Behind a robot joint's motor sit a brake and an encoder. They need a cover that also holds the encoder's reader true to its discs. Heights are from a step on the motor housing; angles are about the axis.

- Motor housing: spigot Ø83.98, 0 to 7, with radial M3 threads at ±145°, height 3.5.
- Brake: Ø83, 7 to 24; its lead leaves at 260°, height 16. Motor wires rise at 180°.
- Disc faces at 31. The reader, a 1.6 mm board just under Ø84, must face them at 1.0 mm: ± 0.1 mm to the output's disc, which runs in the bearing below, and ± 0.35 mm to the motor's, which lies round it. It has two M2.5 screws on Ø56 at 90° and 270°, and a 6 mm plug at x −18.8, y 15.5.
- Disc bearing: Ø32 outside, 33.6 to 37.6.
- Drive board: underside at 41.6, three M3 screws on Ø56 from 60°. It sheds heat through a pad against your end face.

Keep within Ø95. Two per arm, 100 a year.

The reader's gap and centring set the accuracy, and the drive board needs a heat path. Turned 6061-T6 serves both; a plastic cover would block the heat.

It is a cup with an 84 mm bore and a 2.5 mm wall. The same bore fits the motor housing's spigot and centres the reader. Bore and bearing seat are turned in one chucking, so reader and disc share an axis. The floor's inner face lies at 33.6 mm, held to ±0.05, which puts the 1.6 mm reader 1.0 mm from the discs.

The floor is 4 mm thick: enough for the M2.5 and M3 threads, and the full width of the bearing. A Ø10 hole lets the reader's plug through.

Two slots, 10 mm wide, run from the mouth up to 21 mm. Because they are open, the cover drops over wires that are already in place. Two countersunk M3 screws hold it from the side.

CAD program (OpenSCAD, mm):

```openscad
// Shoulder encoder cover. Its mouth, which lands on the motor housing's step, lies at z = 136: take 136 off z for heights from that step.

$fn = 96;
eps = 0.01;

LEAD = 0.5;  // lead-in chamfer
BREAK = 0.3;
CLEAR = 3.4;  // ISO 273 medium
SUNK_HEAD = 2.24;  // ISO 10642 head over thread diameter
LEAD_SLOT = 10;
LEAD_ANGLE = 180;
COIL_ANGLE = 260;
CODE_TOP = 7;
READ_GAP = 1;

// the encoder's cover
COVER_WALL = 2.5;
COVER_PILOT = 7;
COVER_FLOOR = 4;
COVER_SCREW = 3;
COVER_SCREW_ANGLE = 145;
COVER_HOLE = 10;

READER_SCREW = 2.5;
BOARD = 1.6;
BOARD_SCREW = 3;
BOARD_TURN = -30;
READER_SOCKET = [-24, 4];  // on a drive board; the reader's lead comes up under it

code_ball = 32;  // outside of the bearing of the output's code disc
brake = [83, 17];  // outside, height
board_circle = 56;  // drive board's bolt circle

brake_z = 143;
brake_end = brake_z + brake[1];
reader_z = brake_end + CODE_TOP + READ_GAP;
floor_z = reader_z + BOARD;
cover_end = floor_z + COVER_FLOOR;
cover_bore = brake[0] + 1;

inside = cover_bore / 2;
outside = inside + COVER_WALL;
seat = code_ball / 2;
mouth_z = brake_z - COVER_PILOT;

module encoder_cover_outline() {
    polygon([
        [inside, mouth_z + BREAK], [inside + BREAK, mouth_z],
        [outside - BREAK, mouth_z], [outside, mouth_z + BREAK],
        [outside, cover_end - LEAD], [outside - LEAD, cover_end],
        [seat + BREAK, cover_end], [seat, cover_end - BREAK],
        [seat, floor_z + BREAK], [seat + BREAK, floor_z],
        [inside, floor_z]
    ]);
}

// Open to the cover's mouth, up to the brake's lead.
module lead_slots() {
    width = COVER_WALL + 12;
    height = brake[1] + COVER_PILOT;
    for (angle = [LEAD_ANGLE, COIL_ANGLE])
        rotate([0, 0, angle])
            translate([(inside + outside - width) / 2, -LEAD_SLOT / 2, brake_end - 3 - height])
                cube([width, LEAD_SLOT, height]);
}

// A hole through the cover's floor.
module floor_hole(d) {
    translate([0, 0, floor_z - eps])
        cylinder(d = d, h = COVER_FLOOR + 2 * eps);
}

// On the side where the joint's outer housing is lowest, so that a driver reaches them.
module cover_screw_holes() {
    r = CLEAR / 2;
    sink = SUNK_HEAD * COVER_SCREW / 2;
    for (angle = [COVER_SCREW_ANGLE, -COVER_SCREW_ANGLE])
        rotate([0, 0, angle])
            translate([outside, 0, brake_z - COVER_PILOT / 2])
                rotate([0, 90, 0])
                    rotate_extrude()
                        polygon([
                            [0, -COVER_WALL - 0.2], [r, -COVER_WALL - 0.2],
                            [r, r - sink], [sink, 0], [sink, eps], [0, eps]
                        ]);
}

module encoder_cover_holes() {
    for (angle = [60, 180, 300])
        rotate([0, 0, angle])
            translate([board_circle / 2, 0, 0])
                floor_hole(BOARD_SCREW);
    for (angle = [90, 270])
        rotate([0, 0, angle])
            translate([board_circle / 2, 0, 0])
                floor_hole(READER_SCREW);
    rotate([0, 0, BOARD_TURN])
        translate(READER_SOCKET)
            floor_hole(COVER_HOLE);
    cover_screw_holes();
}

difference() {
    rotate_extrude($fn = 192)
        encoder_cover_outline();
    lead_slots();
    encoder_cover_holes();
}
```
